Two of a 61 g drone's four rotors turn clockwise seen from above, so 400,000 of these are needed a year; each must lift about 23 g at 44,000 rpm from 0.8 mN m. It sits on a plain 1 mm steel shaft that stands 5 mm out of the motor's top face (the datum), over a fixed cap that ends at 1 mm, inside a guard ring of 23 mm radius whose top is at 8 mm. Struts below rise to 1.7 mm at the ring. It will strike furniture, and the customer must be able to pull it off and press on a new one by hand.

Blades that hit furniture should bend before they break, so the propeller is PA6, injection moulded in one piece.

Two blades span 38 mm and clear the ring by 4 mm. The chord peaks at 6.9 mm at 11 mm radius. Pitch falls from about 23° at 5 mm radius to 13° at 16 mm, because the outer blade meets the air faster. The section has 7% camber and is 0.6 mm thick outboard, tapering to 0.25 mm at the trailing edge.

At 44,000 rpm a blade of about 0.06 g, centred near 10 mm, pulls with 0.00006 × 0.010 × 4,608² = 13 N. The root is thickened to about 0.85 mm, and carries that at roughly 5 MPa.

The bore slips over the shaft, and three crush ribs, 0.1 mm tight on the diameter, grip its last 2 mm. They should let go at about 20 N, far above the 0.23 N of lift. The shaft stops on a step, which sets the hub 0.2 mm above the cap. A 0.7 mm vent lets trapped air out.

The model, in CadQuery:

```python
"""Clockwise propeller. z points up, and the motor's top face, the datum, is at z = 21."""

import math
import cadquery as cq

MOTOR_TOP_Z = 21
SHAFT_D = 1
SHAFT_E = 5
HUB_D, SHANK_D, VENT_D, HUB_Z, HUB_NECK_Z, HUB_TOP_Z, BLADE_Z = 3.8, 3.3, 0.7, 22.2, 24, 27.4, 25.1
CAMBER, BLADE_EDGE, TRAILING_T = 0.07, 0.3, 0.25  # parts of the chord: its camber, and its tapered nose and tail; the trailing edge's thickness
BLADE = [  # radius, chord in plan, rise from trailing to leading edge, thickness; 0.6 is the least that the mould fills
    (1.0, 2.4, 1.2, 1.0), (2.5, 3.4, 1.6, 0.85), (5, 5.0, 2.1, 0.65), (8, 6.4, 2.2, 0.6), (11, 6.9, 2.0, 0.6), (14, 6.5, 1.6, 0.6),
    (16.2, 5.5, 1.25, 0.6), (17.7, 4.1, 0.9, 0.6), (18.6, 2.6, 0.55, 0.6), (19, 1.2, 0.25, 0.6),
]
GRIP_L = 2  # of a hub on its shaft
LEAD_IN = 0.3


def along(rows, at):
    """The row between the given ones, on curves that never overshoot them."""
    steps = [b[0] - a[0] for a, b in zip(rows, rows[1:])]
    rates = [[(v - u) / h for u, v in zip(a, b)] for a, b, h in zip(rows, rows[1:], steps)]
    slopes = [rates[0], *([2 * p * q / (p + q) if p * q > 0 else 0 for p, q in zip(a, b)] for a, b in zip(rates, rates[1:])), rates[-1]]
    k = max([0, *(i for i in range(len(steps)) if rows[i][0] <= at)])
    t, h = (at - rows[k][0]) / steps[k], steps[k]
    return [(1 + 2 * t) * (1 - t) ** 2 * a + t * (1 - t) ** 2 * h * p + t * t * (3 - 2 * t) * b + t * t * (t - 1) * h * q
            for a, b, p, q in zip(rows[k], rows[k + 1], slopes[k], slopes[k + 1])]


def stations(first, last, count):
    return [first + (last - first) * k / (count - 1) for k in range(count)]


def turned(points):
    """An outline (r, z), turned about z."""
    return cq.Workplane("XZ").polyline(points).close().revolve(360, (0, 0, 0), (0, 1, 0))


def blade_line(r, across_it, spin):
    """A point of the blade's mean surface; across_it is -1 at the trailing edge and 1 at the leading edge."""
    _, chord, rise, _ = along(BLADE, min(max(r, BLADE[0][0]), BLADE[-1][0]))
    return cq.Vector(r, spin * across_it * chord / 2, BLADE_Z + across_it * rise / 2 + CAMBER * chord * (0.5 - across_it**2))


def propeller_bore():
    """A slip fit on the shaft, with three narrow crush ribs 0.1 tight that let go at about 20 N; the shaft's end stops on the step under the vent."""
    r, step = SHAFT_D / 2, MOTOR_TOP_Z + SHAFT_E
    base = cq.Workplane("XY", origin=(0, 0, HUB_Z))
    ribs = base.polarArray(r + 0.05, 0, 360, 3).circle(0.1).extrude(step - HUB_Z)
    return (
        base.circle(r).extrude(step - HUB_Z)
        .cut(ribs)
        .union(turned([(0, HUB_Z), (r + LEAD_IN, HUB_Z), (r + 0.08, HUB_Z + 0.4), (r + 0.06, step - GRIP_L - 0.2), (VENT_D / 2, step - GRIP_L + 0.3), (VENT_D / 2, HUB_TOP_Z), (0, HUB_TOP_Z)]))
    )


spin = -1


def section(r):
    """A cambered aerofoil: elliptic in front, and tapering to its trailing edge."""
    _, chord, rise, thick = along(BLADE, r)
    into = lambda s: max(1 - s / BLADE_EDGE, 0) ** 2
    half = lambda s: math.hypot(1, rise / chord) * (thick * math.sqrt(1 - into(s)) - (thick - TRAILING_T) * into(1 - s)) / 2
    points = [blade_line(r, 1 - 2 * u * u, spin) + cq.Vector(0, 0, math.copysign(half(u * u), u)) for u in stations(-1, 1, 29)]
    return cq.Wire.assembleEdges([cq.Edge.makeSpline(points, parameters=list(range(len(points)))), cq.Edge.makeLine(points[-1], points[0])])


root, tip = BLADE[0][0], BLADE[-1][0]
blade = cq.Workplane(obj=cq.Solid.makeLoft([section(root + (tip - root) * math.sin(math.radians(a))) for a in stations(0, 90, 14)[:-2] + [90]]))

hub = (
    cq.Sketch()
    .polygon([(0, HUB_Z), (SHANK_D / 2 - 0.03, HUB_Z), (SHANK_D / 2, HUB_NECK_Z - 0.4), (HUB_D / 2, HUB_NECK_Z), (HUB_D / 2, HUB_TOP_Z), (0, HUB_TOP_Z), (0, HUB_Z)])
    .vertices(cq.selectors.NearestToPointSelector((HUB_D / 2, HUB_TOP_Z, 0)))
    .fillet(1.2)
    .reset()
    .vertices(cq.selectors.NearestToPointSelector((SHANK_D / 2 - 0.03, HUB_Z, 0)))
    .fillet(0.4)
    .reset()
)
prop = (
    cq.Workplane("XZ")
    .placeSketch(hub)
    .revolve(360, (0, 0, 0), (0, 1, 0))
    .union(blade)
    .union(blade.rotate((0, 0, 0), (0, 0, 1), 180))
    .cut(propeller_bore())
)

result = prop
```
